Small hatches under a drone's wing carry its servos and electronics. Each hatch screw needs something to bite into, and the nearest structure is a thin plywood rib to one side.

Measure from the screw's axis, and upwards from the hatch's inner face:

- Rib face: 11.85 mm from the axis. The rib is 1.5 or 2 mm thick and solid up to 7.5 mm, with a lightening window above.
- Rib hole: 3.2 mm in diameter, 3.75 mm up, square to the rib and in line with the screw.
- Screw: tapping, 2.2 × 8 mm, driven from below through a 1.5 mm hatch.
- Load: a servo pushes its hatch sideways with 11 N, shared by four screws.
- Service: the hatch comes off for repairs, so the screw is driven repeatedly.

A year's aeroplanes take 480.

The screw leaves 8 − 1.5 = 6.5 mm above the hatch, so the boss is 6.5 mm high and ends level with the screw's tip. The tapered point takes up about the last 1.8 mm, which leaves some 4.7 mm of full thread in the plastic, twice the screw's diameter. A 1.7 mm pilot in a 5.5 mm boss leaves 1.9 mm of wall round the pilot.

Between boss and rib run a floor, 14 mm wide and 1 mm thick, and an upright web of 1 mm. Together they form a T-section that resists the screw's pull better than the floor alone. At the rib they meet a plate 14 mm wide and 7 mm high, which stays below the window and gives the glue its area. A 3 mm peg with a chamfered end hangs the lug at the right height while the glue sets.

PA12 takes a tapping screw repeatedly without splitting. The lugs are small enough to nest by the hundred in one powder build, so even 480 a year need no mould.

The part in build123d (millimetres):

```python
"""Hatch lug."""

from build123d import *

FOOT = (Align.CENTER, Align.CENTER, Align.MIN)
CUT = Mode.SUBTRACT
GLUE = 0.15  # bond line against routed foam
THIN_PLY = 2
TAB = 16
SERVO_MOUNT_X = 590
RIB_CHORDS = (7.5, 6)
AILERON_SERVO = (150, 11.5)
SENSOR_AT = (470, 128)
WING_HATCH_EDGE = 5
HATCH_LUG = (14, 3, 1)
HATCH_BOSS = (5.5, 6.5, 1.7)
HATCH_PEG = (3, 3.75)  # diameter and height of the peg by which a lug hangs in its rib
MOTOR_X = 210
NACELLE_WIDTH = 60
ESC_Y = 130
SERVO_CASE = (22.8, 12.2)
SERVO_AXIS = 6.1
SERVO_MIDDLE = SERVO_AXIS - SERVO_CASE[0] / 2
WING_HATCHES = {  # under the port wing: middle, size, and for each screw the edge (inner -1, outer 1) and the place along it
    "controller": ((MOTOR_X, ESC_Y), (42, 76), [(-1, 0), (1, 0)]),
    "sensor": (SENSOR_AT, (42, 60), [(-1, -25), (1, 25)]),
    "servo": ((SERVO_MOUNT_X + 8, AILERON_SERVO[0] + SERVO_MIDDLE), (50, 60), [(-1, -25), (-1, 25), (1, -25), (1, 25)]),
}
CHEEK_HALF = NACELLE_WIDTH / 2 - GLUE - THIN_PLY  # half the gap between the two ribs that form a motor nacelle's sides
LUG_TAIL = CHEEK_HALF - WING_HATCHES["controller"][1][0] / 2 + WING_HATCH_EDGE  # from a hatch screw to the rib beside it


def block(x0, x1, y0, y1, z0, z1, mode=Mode.ADD):
    with Locations(((x0 + x1) / 2, (y0 + y1) / 2, (z0 + z1) / 2)):
        Box(abs(x1 - x0), abs(y1 - y0), abs(z1 - z0), mode=mode)


def pillar(diameter, z0, z1, mode=Mode.ADD):
    with Locations((0, 0, z0)):
        Cylinder(diameter / 2, z1 - z0, align=FOOT, mode=mode)


def about(middle, length=TAB):
    return middle - length / 2, middle + length / 2


(width, reach, thick), (boss, height, pilot) = HATCH_LUG, HATCH_BOSS
with BuildPart() as lug:
    block(*about(0, width), -reach, LUG_TAIL, 0, thick)
    block(*about(0, width), LUG_TAIL - thick, LUG_TAIL, 0, RIB_CHORDS[0] - 0.5)
    block(*about(0, thick), 0, LUG_TAIL, 0, height)
    with Locations(Plane((0, LUG_TAIL, HATCH_PEG[1]), z_dir=(0, 1, 0))):
        pillar(HATCH_PEG[0], 0, THIN_PLY)
    chamfer(lug.edges().group_by(Axis.Y)[-1], 0.4)
    pillar(boss, 0, height)
    pillar(pilot, 0, height, CUT)

result = lug.part
```
